Please design a tension roller that presses on the smooth back of a toothed belt in a robot arm. There are four in each arm, so 600 a year.

The belt is 10 mm wide, polyurethane with steel cords, and mustn't be bent backwards round less than 30 mm. It moves at up to 70 mm/s and presses on the roller with up to 80 N. The roller turns on a fixed steel shaft of 8 mm diameter, between two clips whose faces are 12.2 mm apart. A cover nearby limits it to 36 mm in diameter. Nobody will oil it once the arm is closed, and the arm stays indoors.

With no oil and little load, the roller can be its own bearing. Acetal slides well on steel, so a plain ring turned and reamed from rod does the job without a bush or ball bearing.

The outside is 32 mm: above the 30 mm that the belt's cords need, and at least 2 mm clear of the cover. It is 12 mm wide, which leaves 0.2 mm between the clips and 1 mm beyond each edge of the belt.

The bore is 8.1 mm, for 0.1 mm of play. Pressure there is 80 / (8.1 x 12) = 0.8 MPa, at a sliding speed of 70 x 8/32 = 18 mm/s, so it hardly warms up.

All four rims have 0.5 mm chamfers, so no sharp edge meets the belt or the clips. The roller has no flanges, as it doesn't have to guide the belt.

The model, in build123d:

```python
"""Wrist roller."""

from build123d import *

LEAD = 0.5  # lead-in chamfer
BELT_W = 10
TENSION_D = 8
ROLLER_D = 32
ROLLER_W = BELT_W + 2
MIN = (Align.CENTER, Align.CENTER, Align.MIN)


def disc(d, z0, z1, mode=Mode.ADD):
    with Locations((0, 0, min(z0, z1))):
        Cylinder(d / 2, abs(z1 - z0), align=MIN, mode=mode)


def lead_in(builder, *rims, size=LEAD):
    """Chamfers the circles about z that are given as (diameter, z)."""
    circles = builder.edges().filter_by(GeomType.CIRCLE)
    chamfer([e for e in circles for d, z in rims if abs(2 * e.radius - d) < 1e-3 and (e.arc_center - Vector(0, 0, z)).length < 1e-3], size)


d = ROLLER_D
length = ROLLER_W
bore = TENSION_D + 0.1

with BuildPart() as sleeve:
    disc(d, 0, length)
    disc(bore, 0, length, Mode.SUBTRACT)
    lead_in(sleeve, *[(rim, z) for rim in (d, bore) for z in (0, length)])

result = sleeve.part
```
